- Shuts the front door of a tape cassette after the recorder lets go of it.
- Datum: the door's pivot axis; first coordinate forward, second up.
- Sits round a seat on the door, 4.4 mm across, with 3.6 mm of length free between the door's ear and a fixed lug.
- Fixed end: bears against the underside of the case's top, at height 3.5.
- Moving end: pushes a 1.8 mm lug of the door, centred at (-3.8, -5) when shut.
- The door opens through up to 109 degrees, with its front edge rising.
- About 20 degrees before it shuts, it must push past a catch that may need 4.7 N mm.
- Volume: 10 million a year, one per cassette.

The hardest moment is the catch, 20 degrees from shut, so the torque there sets the spring. It is coiled from 0.45 mm hard stainless wire, 5.8 mm mean diameter, 6.25 turns.

Its rate is 190,000 × 0.45⁴/(64 × 5.8 × 6.25) = 3.36 N mm per radian. Fitted 80 degrees wound, it gives 4.7 N mm with the door shut and 5.9 N mm at the catch. Fully open it reaches 11 N mm, a bending stress of 32 × 11/(π × 0.45³) = 1,230 MPa, which calls for hard-drawn wire.

At 0.47 mm pitch the coils nearly touch, and the whole coil is 3.4 mm long in the 3.6 mm available. Opening the door winds it tighter. Its bore then shrinks from 5.35 to about 5.1 mm, still clear of the seat. One straight leg lies along the top, and the other passes in front of the door's lug.

CAD program (CadQuery, mm):

```python
"""Door spring."""

import math
import cadquery as cq

HEIGHT = 25
WALL = 1.5
CEILING = HEIGHT - WALL
PIVOT_Y = 82.3
EAR_R = 5
PIVOT_Z = HEIGHT - EAR_R
LUG = (78.5, 15)
LUG_D = 1.8
PIVOT = (PIVOT_Y, PIVOT_Z)


def tangent(a, ra, b, rb):
    """Where a taut line leaves circle a and meets circle b; a radius is positive if the line goes round it anticlockwise."""
    a, b = cq.Vector(a), cq.Vector(b)
    span = b - a
    angle = math.atan2(span.y, span.x) - math.pi / 2 - math.asin((rb - ra) / span.Length)
    right = cq.Vector(math.cos(angle), math.sin(angle))
    return a + right * ra, b + right * rb


class Torsion:
    """A wire spring: from the fixed leg's tip, anticlockwise round the coil, to the moving leg's tip. It sits wound up by preload degrees."""

    def __init__(self, wire, radius, turns, pitch, preload, fixed, moving):
        self.wire, self.radius, self.pitch, self.preload = wire, radius, pitch, preload
        self.start, self.enter = tangent(fixed, 0, (0, 0), radius)
        leave, end = tangent((0, 0), radius, moving, 0)
        self.angle = 360 * turns + math.degrees(math.atan2(leave.y, leave.x) - math.atan2(self.enter.y, self.enter.x)) % 360
        self.height = pitch * self.angle / 360
        rise = cq.Vector(0, 0, self.height)
        self.leave, self.end = leave + rise, end + rise


DOOR_SPRING = Torsion(
    0.45, 2.9, 6, -0.47, 80,
    (7, CEILING - 0.23 - PIVOT_Z),
    (LUG[0] - PIVOT[0] + LUG_D / 2 + 0.3, LUG[1] - PIVOT[1] - LUG_D),
)
s = DOOR_SPRING

coil = cq.Wire.makeHelix(
    abs(s.pitch), abs(s.height), s.radius, dir=cq.Vector(0, 0, s.pitch), lefthand=s.pitch < 0
).Edges()[0]
first = coil.positionAt(0)
turn = math.degrees(math.atan2(s.enter.y, s.enter.x) - math.atan2(first.y, first.x))
coil = coil.rotate(cq.Vector(0, 0, 0), cq.Vector(0, 0, 1), turn)

enter, leave = coil.positionAt(0), coil.positionAt(1)
tip = enter - coil.tangentAt(0) * (s.enter - s.start).Length
end = leave + coil.tangentAt(1) * (s.end - s.leave).Length
path = cq.Wire.assembleEdges([cq.Edge.makeLine(tip, enter), coil, cq.Edge.makeLine(leave, end)])

spring = (
    cq.Workplane(cq.Plane(origin=tip, normal=enter - tip))
    .circle(s.wire / 2)
    .sweep(path, transition="transformed")
)

result = spring
```
